Please design the body of an intake air heater, 20,000 a year. It is clamped between two engine flanges, 98 (x) by 96 (y) mm with R9 corners, by M8 bolts at x ±40, y ±39. The sealing faces are z = 0 and 37, within 0.2. The origin is the middle of the air passage.

Two sprung holders sit inside with their backs at y = ±42.5, pushing outward with up to 48 N. Each is 64.4 wide and 36.4 tall, reaches 9.5 mm inward and has back corners that clear a 5 mm radius. Two round catches on each back, 5 across and 0.45 high, at x ±18 and mid-height, must keep it below both faces. Holders go in along z.

Four M6 terminals run along x, at y = -15, z = 25.75 and y = 15, z = 11.25 on the left, and with y reversed on the right. Each has an 8.6 mm insulating sleeve and 16 mm washers seated at x = ±42.5 and ±49, clamped with 7.5 kN. Boost is 2 bar. Keep the passage open and the mass low.

Everything except the terminals and catches runs along z, so the frame is a slice of hollow 6063-T6 extrusion, milled on both faces and inside.

The passage is a cross: 85 x 61.5 between the terminal seats, joined to 65 x 85 for the holders. This gives a holder 0.3 mm each side and leaves four corner bosses for the 9 mm bolt holes, with about 3 mm of metal at the thinnest place.

A groove 5.2 wide and 0.7 deep in each recess floor takes the catches. With 0.1 mm of play each way, a holder stays at least 0.2 mm below the faces.

Behind the groove 4.8 mm of wall is left. Taken as a simply supported 65 mm span, it sees 6 x 0.2 x 65² / 8 / 4.8² = 28 MPa at 2 bar, low for this alloy.

The terminal holes are 9 mm, an easy fit for the sleeves. Edges on both faces are broken by 0.5 mm.

The model, in CadQuery:

```python
"""Frame."""

import cadquery as cq

FRAME_X, FRAME_Y, FRAME_H, FRAME_R = 98, 96, 37, 9
OPENING_X, OPENING_Y = 85, 61.5
RECESS_X, RECESS_Y = 65, 85
INSIDE_R, BOSS_R, EDGE_BREAK = 5, 2.5, 0.5
MOUNT_X, MOUNT_Y, HOLE_D = 80, 78, 9  # intake flange of the engine, clearance for M8
STUD_Y, ROW_PITCH = 15, 14.5
UPPER_Z, LOWER_Z = (FRAME_H + ROW_PITCH) / 2, (FRAME_H - ROW_PITCH) / 2
WALL = (FRAME_X - OPENING_X) / 2
GROOVE_L, GROOVE_W, GROOVE_DEPTH, GROOVE_R = 40, 5.2, 0.7, 12.5  # in the milled floor of each recess, for the holder's catches
TERMINALS = [(-1, -STUD_Y, UPPER_Z), (-1, STUD_Y, LOWER_Z), (1, STUD_Y, UPPER_Z), (1, -STUD_Y, LOWER_Z)]


def rounded_block(length, width, radius):
    return (
        cq.Workplane("XY")
        .box(length, width, FRAME_H, centered=(True, True, False))
        .edges("|Z")
        .fillet(radius)
    )


opening = (
    rounded_block(OPENING_X, OPENING_Y, INSIDE_R)
    .union(rounded_block(RECESS_X, RECESS_Y, INSIDE_R))
    .edges("|Z")
    .edges(
        cq.selectors.BoxSelector(
            (-RECESS_X / 2 - 0.1, -OPENING_Y / 2 - 0.1, 0),
            (RECESS_X / 2 + 0.1, OPENING_Y / 2 + 0.1, FRAME_H),
        )
    )
    .fillet(BOSS_R)  # the four bolt bosses
)

frame = (
    rounded_block(FRAME_X, FRAME_Y, FRAME_R)
    .cut(opening)
    .faces(">Z")
    .workplane(origin=(0, 0, FRAME_H))
    .rarray(MOUNT_X, MOUNT_Y, 2, 2)
    .hole(HOLE_D)
    .faces("|Z")
    .edges()
    .chamfer(EDGE_BREAK)
)

for side, y, z in TERMINALS:
    frame = frame.cut(
        cq.Workplane("YZ", origin=(side * OPENING_X / 2, y, z))
        .circle(HOLE_D / 2)
        .extrude(WALL, both=True)
    )

grooves = (
    cq.Workplane("XY", origin=(0, 0, FRAME_H / 2))
    .rarray(1, RECESS_Y + 2 * (GROOVE_DEPTH - GROOVE_R), 1, 2)
    .slot2D(GROOVE_L + 2 * GROOVE_R, 2 * GROOVE_R)
    .extrude(GROOVE_W / 2, both=True)
)

result = frame.cut(grooves)
```
